The forearm of our training robot turns ±160° on a hollow shaft, which also guides its harness. z = 0 is the output face of the roll reducer, and z runs toward the forearm.

- Reducer output: 36 mm across, 2 mm proud of the reducer's fixed ring, twelve M3 threads on a 28 mm circle from 15°, 3 mm dowel at radius 10 and 0°. Its screws are driven from the forearm end.
- Idle bearing 45 × 58 × 7, from z = 90 to 97, in a housing whose face is at 97.
- Forearm: back face at z = 98, with a recess 78 across and 8 deep, and six M4 threads on a 66 mm circle from 0°.
- A 5 mm stop dowel must stand at radius 34.5 and 270°, and reach 5 mm into the housing's face.
- The harness, 10 mm thick, coils round the shaft, needs everything beyond radius 21 up to z = 88, is tied, goes inside between z = 58 and 88, and leaves through the forearm.
- Inside the shaft, a nylon channel keeps the harness off the reducer's screws. One M3 screw holds it to the shaft, at radius 7.5 and 45°.

Peak torque 16 N m; bending at the bearing 13 N m at rest. One per arm, 4,000 arms a year.

A tube with a floor at one end and a flange at the other meets all of this. Outside it is 40 mm, inside 34, which leaves the harness and a long screwdriver room side by side.

The side window sets the material. It is 30 mm long and opens the tube, so if the rest twisted freely, the 3 mm wall would see 16,000 × 3 / 633 = 76 MPa. 7075-T6 bears that with margin for shocks, and turns well from bar. A narrow slit beside the window leaves a 5 mm bar to which the harness is tied. Tumbling blunts the edges.

The floor is 5 mm thick and takes six of the twelve reducer screws, all away from the harness. Its one M3 thread holds the harness's channel. A 1.5 mm rim centres it on the output. The bearing's seat is turned for a press fit and ends at a 49 mm shoulder. The flange, 78 × 8 mm, fills the forearm's recess and holds the stop dowel in a reamed hole.

CAD program (FreeCAD, mm):

```python
"""Roll shaft."""

import FreeCAD as App
import Part
from FreeCAD import Vector
from math import cos, radians, sin

CLEAR = {3: 3.4, 4: 4.5}


def polar(r, angle, centre=(0, 0)):
    return centre[0] + r * cos(radians(angle)), centre[1] + r * sin(radians(angle))


def circle_of(d, count, start=0, centre=(0, 0)):
    return [polar(d / 2, start + 360 * k / count, centre) for k in range(count)]


def stepped(steps, edge, inside=False):
    """The (radius, z) corners of turned steps, with every outer corner chamfered."""
    sign, points = -1 if inside else 1, []
    for k, (d, low, high) in enumerate(steps):
        proud = [d > 0 and (not 0 <= j < len(steps) or sign * (d - steps[j][0]) > 0) for j in (k - 1, k + 1)]
        points += [(d / 2 - sign * edge, low), (d / 2, low + edge)] if proud[0] else [(d / 2, low)]
        points += [(d / 2, high - edge), (d / 2 - sign * edge, high)] if proud[1] else [(d / 2, high)]
    return points


ROOT = 1.5  # depth of the recess that centres a link on a small reducer's output
TIGHT = {45: 45.018}  # pressed journals and pins, within m5
OUT_D = 36
OUT_BOLTS = (3, 28, 12, 15)  # thread, circle, count, first angle
PIN_D, PIN_AT = 3, (10, 0)  # dowel in the output
B6809 = (45, 58, 7)
STOP_DOWEL = (5, 14)
NOSE_Y = -149
ROLL_Y = -52
ROLL_STOP_R = 34.5
TUBE_L, TUBE_FLANGE = ROLL_Y - NOSE_Y + 1, (78, 8)  # roll shaft
TUBE_WEB = 5
# Steps (diameter, from z, to z) outside and inside; outer corners are chamfered by the edge
TUBE_OUTSIDE = [
    (40, -ROOT, TUBE_L - 9),
    (TIGHT[B6809[0]], TUBE_L - 9, TUBE_L - 1),
    (B6809[0] + 4, TUBE_L - 1, TUBE_L),
    (TUBE_FLANGE[0] - 0.04, TUBE_L, TUBE_L + TUBE_FLANGE[1]),
]
TUBE_INSIDE = [(OUT_D, -ROOT, 0), (0, 0, TUBE_WEB), (34, TUBE_WEB, TUBE_L + TUBE_FLANGE[1])]
TUBE_EDGE = 0.4

# Hole patterns: places, diameter, from z, depth
OUT_AT = circle_of(*OUT_BOLTS[1:])
TUBE_HUB_BOLTS = ([OUT_AT[k] for k in (3, 5, 6, 8, 9, 11)], CLEAR[3], 0, TUBE_WEB)  # none lies on the harness's side
DUCT_R = 7.5
DUCT_ANGLE = 45
DUCT_AT = polar(DUCT_R, DUCT_ANGLE)
TUBE_DUCT_TAP = ([DUCT_AT], 3, 0, TUBE_WEB)  # threads stand at their major diameter
TUBE_CLOCK = ([PIN_AT], PIN_D, 0, TUBE_WEB)  # the hole by which the output's dowel clocks a link
TUBE_STOP = ([polar(ROLL_STOP_R, 270)], STOP_DOWEL[0], TUBE_L, TUBE_FLANGE[1])
TUBE_BOLTS = (circle_of(66, 6), CLEAR[4], TUBE_L, TUBE_FLANGE[1])
TUBE_COUNTERBORES = (TUBE_BOLTS[0], 8, TUBE_L, 4.2)
TUBE_WINDOW, TUBE_SLIT = (58, 88, 6), (49, 53, 6)  # the harness enters here, and is tied to the bar between: from z, to z, down to y


def turn(outside, inside, edge):
    corners = stepped(outside, edge) + stepped(inside, edge, True)[::-1]
    points = [Vector(r, 0, z) for r, z in corners]
    profile = Part.Face(Part.makePolygon(points + points[:1]))
    return profile.revolve(Vector(0, 0, 0), Vector(0, 0, 1), 360)


def drill(shape, *patterns):
    """Cuts hole patterns."""
    for at, d, level, depth in patterns:
        shape = shape.cut([Part.makeCylinder(d / 2, depth, Vector(x, y, level)) for x, y in at])
    return shape


tube = turn(TUBE_OUTSIDE, TUBE_INSIDE, TUBE_EDGE)
for start, end, floor in (TUBE_WINDOW, TUBE_SLIT):
    tube = tube.cut(Part.makeBox(60, 20, end - start, Vector(-30, floor, start)))
tube = drill(tube, TUBE_HUB_BOLTS, TUBE_DUCT_TAP, TUBE_BOLTS, TUBE_COUNTERBORES, TUBE_CLOCK, TUBE_STOP)

result = tube
Part.show(result)
```
